Needed: the housing that carries the crankshaft's bearing on the driven side of a plunger pump, lets the shaft out and keeps the oil in.

Datum: z = 0 is its contact face, positive outwards.

- Crankcase: side face at z = −0.5, bore 62 mm, four M6 threads at (±28, ±28). Shims of about 0.5 mm fill the gap; they are changed to set the end play, so the housing must come off without disturbing its bearing.
- Taper bearing: outer ring 52 × 13 mm, its back at z = −0.75.
- Shaft: 25 mm, with a bought lip seal 25 × 40 × 7.
- The crank's first web stands at z = −18.5; a belt guard lies at z = 19.

The bearing loads it with up to 5 kN sideways and thrusts outwards. Oil outside the bore must be sealed whatever the shim. 2,000 a year.

Bearing, seal and crankcase bore must share one axis, so the spigot and both seats are turned in one chucking, from the inner end. That decides the shape: every bore narrows outwards, from 52 to 45, 40 and 32 mm.

The material is 6061-T6. The bearing ring presses on it with 5,000/(52 × 13) = 7.4 MPa, which aluminium bears easily.

- The spigot is 61.96 mm across and 15.5 mm long, and ends 3 mm short of the crank's web.
- The bearing seat is 0.03 mm under size for a press fit, with a shoulder at z = −0.75 to take the thrust.
- The seal goes in from the inside, past a lead-in, against a lip at the outer face.
- An O-ring groove round the spigot seals in the crankcase bore, so changing the shims does not affect it. It leaves 3.4 mm of wall over the bearing.
- The 95 mm flange is 10 mm thick with four 6.6 mm holes, and leaves the screw heads room before the guard.

The model, in OpenSCAD:

```openscad
// Open housing.

$fn = 192;
eps = 0.01;

SIDES = [-1, 1];
WEB_END = 58;
// bearing 30205, seal 25 x 40 x 7; the shims under the flanges are chosen for 0.05 of end play
BEARING_D = 52;
BEARING_T = 16.25;
SEAL_D = 40;
SHIM = 0.5;
CASE_SIDE = 74.5;
SPIGOT = 62;
FLANGE_D = 96;
FLANGE_T = 10;
HOUSING_SCREWS = [for (s = SIDES, t = SIDES) [s * 28, t * 28]];

function reversed(list) = [for (i = [len(list) - 1 : -1 : 0]) list[i]];

// A closed outline of [diameter, z], revolved about z.
module turned(profile) {
    rotate_extrude()
        polygon([for (p = profile) [p[0] / 2, p[1]]]);
}

SPIGOT_L = CASE_SIDE - WEB_END - 1;
SEAT_Z = WEB_END + BEARING_T - CASE_SIDE - SHIM;
O_GROOVE = [SPIGOT - 3.2, -7.5, -4.7];  // diameter, bottom, top
SEAL_Z = SEAT_Z + 2;

SEAL_SEAT = [
    [SEAL_D + 1.2, SEAL_Z],
    [SEAL_D, SEAL_Z + 1],
    [SEAL_D, SEAL_Z + 7],
    [32, SEAL_Z + 7],
    [32, FLANGE_T]
];
HOUSING_OUT = [
    [SPIGOT - 1.04, -SPIGOT_L],
    [SPIGOT - 0.04, 1 - SPIGOT_L],
    [SPIGOT - 0.04, 0],
    [FLANGE_D - 1, 0],
    [FLANGE_D - 1, FLANGE_T - 1],
    [FLANGE_D - 3, FLANGE_T]
];
HOUSING_IN = [
    [BEARING_D + 1, -SPIGOT_L],
    [BEARING_D - 0.03, 0.5 - SPIGOT_L],
    [BEARING_D - 0.03, SEAT_Z],
    [45, SEAT_Z],
    [45, SEAL_Z]
];

module groove() {
    translate([0, 0, O_GROOVE[1]])
        linear_extrude(O_GROOVE[2] - O_GROOVE[1])
            difference() {
                circle(d = SPIGOT);
                circle(d = O_GROOVE[0]);
            }
}

difference() {
    turned(concat(HOUSING_OUT, reversed(SEAL_SEAT), reversed(HOUSING_IN)));
    groove();
    for (p = HOUSING_SCREWS)
        translate([p[0], p[1], -eps])
            cylinder(d = 6.6, h = FLANGE_T + 2 * eps);
}
```
